- Holds two gear plates apart in a robot joint, and lines both up with the base beneath, so that shafts running through them stay square.
- Datum: the top of the lower plate, z = 0.
- Lower plate: 1.5 mm thick, with a 4 mm reamed hole.
- Base: under that plate, from z = -1.5; a 4 mm bore, 2.5 mm deep, with an M2.5 thread below it.
- Upper plate: underside at z = 9, 2.5 mm thick, with a 4 mm reamed hole.
- One M2.5 × 20 screw goes in from above, through everything, into the base.
- Side load: about 100 N at the upper plate.
- Room: 8 mm diameter between the plates.
- Quantity: 64 a year. Low mass preferred.

One piece does both jobs here: its shoulders set the spacing and its ends set the position, so no separate dowels are needed.

It is 7075-T6 hexagon bar, 5 mm across flats, sawn, drilled through and turned at each end. The hexagon is left 9 mm long, which is the plates' spacing.

Both pilots are 3.98 mm, for 0.02 mm of play in the reamed holes. The lower one is 3.5 mm long: it passes through the 1.5 mm plate and enters the base by 2 mm, stopping 0.5 mm short of the bottom of its bore. The upper one is 2 mm long in a 2.5 mm plate. Neither pilot bottoms, so the screw clamps the shoulders and plates.

The 2.7 mm hole clears the M2.5 screw and leaves 0.64 mm of wall in the pilots. Small chamfers at both ends help them into the holes.

CAD program (FreeCAD, mm):

```python
"""Short standoff. The hexagon stands on z = 0, with a pilot at each end; the screw passes through it into the base."""

import math

import FreeCAD as App
import Part
from FreeCAD import Vector

TIGHT = 0.02
EDGE = 0.3
LOWER_PLATE_T = 1.5
PLATE_HOLE_D = 2.7
SHORT_STANDOFF = (5, 9)  # across flats, length
PILOT_D = 4
PILOT_L = 2

STANDOFF_PILOTS = (PILOT_L + LOWER_PLATE_T, PILOT_L)

(flats, length), (low, high) = SHORT_STANDOFF, STANDOFF_PILOTS
corner = flats / 2 / math.cos(math.radians(30))
points = [
    Vector(corner * math.cos(math.radians(60 * i)), corner * math.sin(math.radians(60 * i)), 0)
    for i in range(6)
]
hexagon = Part.Face(Part.makePolygon(points + points[:1])).extrude(Vector(0, 0, length))

shaft = Part.makeCylinder((PILOT_D - TIGHT) / 2, low + length + high, Vector(0, 0, -low))
rims = [e for e in shaft.Edges if isinstance(e.Curve, Part.Circle)]
shaft = shaft.makeChamfer(EDGE, rims)

hole = Part.makeCylinder(PLATE_HOLE_D / 2, low + length + high + 2, Vector(0, 0, -low - 1))
standoff = hexagon.fuse(shaft).removeSplitter().cut(hole)

result = standoff
Part.show(result)
```
